- Lowest body of a bench vacuum manifold: carries a 96-well filter plate, catches its waste and drains it to a hose. 500 a year.
- Datum: centre of the top face.
- Plate: 127.76 x 85.48 mm, rim 8 mm below the datum. Wells 7.9 mm wide at 9 mm pitch, 12 x 8; nozzles end 24 mm below the rim.
- Under its skirt: 3 mm foam, 128.5 x 86.3 (R2) outside, 122 x 80 (R10) inside, squeezed to 2 mm. Hard feet land 58 mm from centre at the ends, 38.5 mm at the sides.
- Cover: 150 x 105 mm, guided by four 4 mm pins, 36 long and 18 proud, at ±69.75, ±45.75. Their pressed ends have an 8 mm knurl and taper to 3.4 mm over the last 1 mm.
- Hose socket: R 1/4 taper thread, mid-back, 8 mm engaged; bore of its plug-in hose insert 3.2 mm; latch reaches 10.2 mm below its axis.
- Hold 96 ml below the nozzles; leave under 2 ml.
- 101 kPa from outside; 1,100 N on the seat. Salt, ethanol, bleach.
- Height available: 65 mm.

Bleach and the modest volume point to rigid PVC, milled from plate. The block is 150 x 105 x 55 mm.

The nest is 128.5 x 86.3 mm, which leaves the plate about 0.4 mm a side. Its foam lies in a 2 mm groove, so the hard seat stops the squeeze at a third. The opening is 110 x 72 mm and leaves that seat under the feet. Its R6.5 corners suit a 12 mm cutter and keep the corner wells central.

The port's axis is 11 mm up, so the latch clears the bench by 0.8 mm. The hose bore's bottom is then at 9.4 mm, and I set the gutter at 9.5. The rest of the floor falls to it at 2 degrees. About 99 ml fits below the nozzles, and some 0.4 ml stays in the port's hole.

The pin holes are blind, 18 mm deep and reamed to 3.98 mm for a press fit. Their last 0.5 mm stays at 3.8 mm, where the reamer doesn't reach.

The model, in CadQuery:

```python
"""Base. The origin is the centre of the underside, 55 mm below the brief's datum; Z is up and +Y is the back."""

import math
import cadquery as cq

OUTLINE = (150, 105, 1)
OPENING = (110, 72, 6.5)  # its corners centre the block of wells
NEST = (128.5, 86.3, 2)  # ANSI/SLAS microplate nest
SEAT_INNER = (122, 80, 10)  # the plate gasket and its groove reach from here to the nest's outline
EDGE = 0.5
BACK = OUTLINE[1] / 2
GASKET_SUNK = 2
BASE_H = 55
NEST_DEPTH = 8  # puts the plate's rim this far below the top face
FLOOR_Z, FLOOR_FALL, FLOOR_R, GUTTER_Y, GUTTER_BLEND = 9.5, 2, 3, 24, 100
BASE_PORT_Z = 11  # the bottom of the insert's bore is level with the gutter
SEAT_Z = BASE_H - NEST_DEPTH
PORT_D = 13.16
PORT_DRILL = 11.3
PORT_TAPPED = 11
PORT_DRILLED = 19.5
PIN_SPAN = (139.5, 91.5)
PIN_L = 36
PIN_PROUD = 18
PIN_SEAT_D, PIN_PILOT_D, PIN_UNREAMED = 3.98, 3.8, 0.5  # each pin stands on the flat floor of a blind hole


def rounded_block(size, z, height):
    width, length, radius = size
    return (
        cq.Workplane("XY", origin=(0, 0, z))
        .rect(width, length)
        .extrude(height)
        .edges("|Z")
        .fillet(radius)
    )


def frame(outer, inner, z, height):
    return rounded_block(outer, z, height).cut(rounded_block(inner, z, height))


def floor_z(y):
    return FLOOR_Z + max(GUTTER_Y - y, 0) * math.tan(math.radians(FLOOR_FALL))


def nest_block(height, nest_depth, pin_length):
    """The block with its outline, nest and pin holes."""
    sunk = pin_length - PIN_PROUD
    return (
        rounded_block(OUTLINE, 0, height)
        .cut(rounded_block(NEST, height - nest_depth, nest_depth))
        .faces("<Z or >Z")
        .edges()
        .chamfer(EDGE)
        .faces(">Z")
        .workplane(origin=(0, 0, height))
        .rarray(*PIN_SPAN, 2, 2)
        .cskHole(PIN_SEAT_D, PIN_SEAT_D + 2 * EDGE, 90, sunk - PIN_UNREAMED)
        .rarray(*PIN_SPAN, 2, 2)
        .hole(PIN_PILOT_D, sunk)
    )


def waste_cavity():
    blend = GUTTER_BLEND * math.tan(math.radians(FLOOR_FALL / 2))
    blend_end = GUTTER_Y - blend * math.cos(math.radians(FLOOR_FALL))
    return (
        cq.Workplane("YZ", origin=(-OUTLINE[0] / 2, 0, 0))
        .moveTo(BACK, BASE_H)
        .lineTo(BACK, FLOOR_Z)
        .lineTo(GUTTER_Y + blend, FLOOR_Z)
        .tangentArcPoint((blend_end, floor_z(blend_end)), relative=False)
        .lineTo(-BACK, floor_z(-BACK))
        .lineTo(-BACK, BASE_H)
        .close()
        .extrude(OUTLINE[0])
        .intersect(rounded_block(OPENING, 0, BASE_H))
        .faces()
        .filter(lambda face: face.Center().z > floor_z(-BACK))
        .edges()
        .filter(lambda edge: edge.Center().z < floor_z(-BACK))
        .fillet(FLOOR_R)
    )


blank, cavity = nest_block(BASE_H, NEST_DEPTH, PIN_L), waste_cavity()
seat_rim = cq.selectors.BoxSelector(
    (-SEAT_INNER[0] / 2, -SEAT_INNER[1] / 2, SEAT_Z - EDGE),
    (SEAT_INNER[0] / 2, SEAT_INNER[1] / 2, SEAT_Z + EDGE),
)
port = cq.Workplane("ZX", origin=(0, BACK, BASE_PORT_Z))
base = (
    blank.cut(cavity)
    .edges(seat_rim)
    .chamfer(EDGE)
    .cut(frame(NEST, SEAT_INNER, SEAT_Z - GASKET_SUNK, GASKET_SUNK))
    .cut(port.circle(PORT_D / 2).extrude(-PORT_TAPPED))
    .cut(port.circle(PORT_DRILL / 2).extrude(-PORT_DRILLED))
)

result = base
```
